A touch screen sits in a folded sheet hood at the front of a bench machine. This part closes the hood's left end and ties it to the machine. x runs from the machine's middle, y from its front face, z from the bench.

- The hood ends at x -117. Its outer corners, as (y, z), are (56, 113), (20, 140), (-46, 26) and (-1, 5).
- The machine's front is at y 0 up to z 80. A 45° slope follows to (32, 112), then a level top.
- Two M4 screws come up square through the slope at x -106, 10 mm above and below the slope's middle. The hood hides their far ends.
- The screen's body reaches out to x -79.
- Fingers press the screen with about 10 N.
- The joint to the hood is in plain view and gets wiped with wet cloths.
- 120 a year.

The hood's section and the machine's profile set the outline, so the free choice is how to hold it down. I cut the end from 1 mm DC01 steel and bend one flange inwards to lie on the 45° slope. The outline matches the hood's outer face, so the seam can be welded and dressed flush before powder coating.

The flange is 36 mm long along the slope and reaches 21 mm inwards, to x -97. That leaves 18 mm to the screen's body. It has two holes for press-in M4 nuts, 20 mm apart, because nobody can hold a loose nut inside the closed hood. Two screws also stop the end from turning when the screen is pressed.

Reliefs 1.2 mm wide at both ends of the flange let it bend without tearing the outline. The corners where the hood bends are rounded to 2 mm, like the hood's own bends.

The part in CadQuery (millimetres):

```python
"""Left cheek."""

import math
import cadquery as cq

W = 920
THIN = 1  # this part's sheet, bent at an inside radius of its thickness
DECK = 112
BEVEL = 32
RELIEF = 1.2
CLINCH_M4 = 5.4
HOOD_W, HOOD_FACE, HOOD_TILT, HOOD_MID, HOOD_BACK, HOOD_LOW = 236, 132, 60, (-13, 83), 56, 5
HOOD_SCREW_X = 106
HOOD_SCREW_PITCH = 20
HOOD_FLANGE = 36

BEVEL_MID = (0, BEVEL / 2, DECK - BEVEL / 2)
BEVEL_FACE = cq.Plane(origin=BEVEL_MID, xDir=(1, 0, 0), normal=(0, -1, 1))
BEVEL_SECTION = cq.Plane(origin=BEVEL_MID, xDir=(1, 0, 0), normal=(0, -1, -1))
HOOD_UP = (math.cos(math.radians(HOOD_TILT)), math.sin(math.radians(HOOD_TILT)))
HOOD_PATH = [
    (HOOD_BACK, DECK + THIN),
    *[(HOOD_MID[0] + side * HOOD_UP[0] * HOOD_FACE / 2, HOOD_MID[1] + side * HOOD_UP[1] * HOOD_FACE / 2) for side in (1, -1)],
    (-0.6, HOOD_LOW),
]


def cheek():
    """An end of the screen housing, with the flange that is screwed to the bevel."""
    x = HOOD_W / 2
    end = (
        cq.Workplane("YZ", origin=(x, 0, 0))
        .polyline([(HOOD_BACK, DECK), *HOOD_PATH, (0, HOOD_LOW + 1), (0, DECK - BEVEL), (BEVEL, DECK)])
        .close()
        .extrude(-THIN)
        .edges("|X")
        .edges(">Z or <Y")
        .fillet(2 * THIN)
    )
    relief = (
        cq.Workplane(BEVEL_FACE)
        .workplane(offset=-1)
        .box(W, HOOD_FLANGE + 2 * RELIEF, 4, centered=(False, True, False))
    )
    flange = (
        cq.Workplane(BEVEL_SECTION)
        .moveTo(HOOD_SCREW_X - 9, 0)
        .lineTo(x - 2 * THIN, 0)
        .tangentArcPoint((x, 2 * THIN), relative=False)
        .lineTo(x, 5)
        .lineTo(x - THIN, 5)
        .lineTo(x - THIN, 2 * THIN)
        .tangentArcPoint((x - 2 * THIN, THIN), relative=False)
        .lineTo(HOOD_SCREW_X - 9, THIN)
        .close()
        .extrude(HOOD_FLANGE / 2, both=True)
    )
    holes = (
        cq.Workplane(BEVEL_FACE)
        .workplane(offset=-THIN)
        .pushPoints([(HOOD_SCREW_X, side * HOOD_SCREW_PITCH / 2) for side in (-1, 1)])
        .circle(CLINCH_M4 / 2)
        .extrude(3 * THIN)
    )
    return end.cut(relief).union(flange).cut(holes)


result = cheek().mirror("YZ")
```
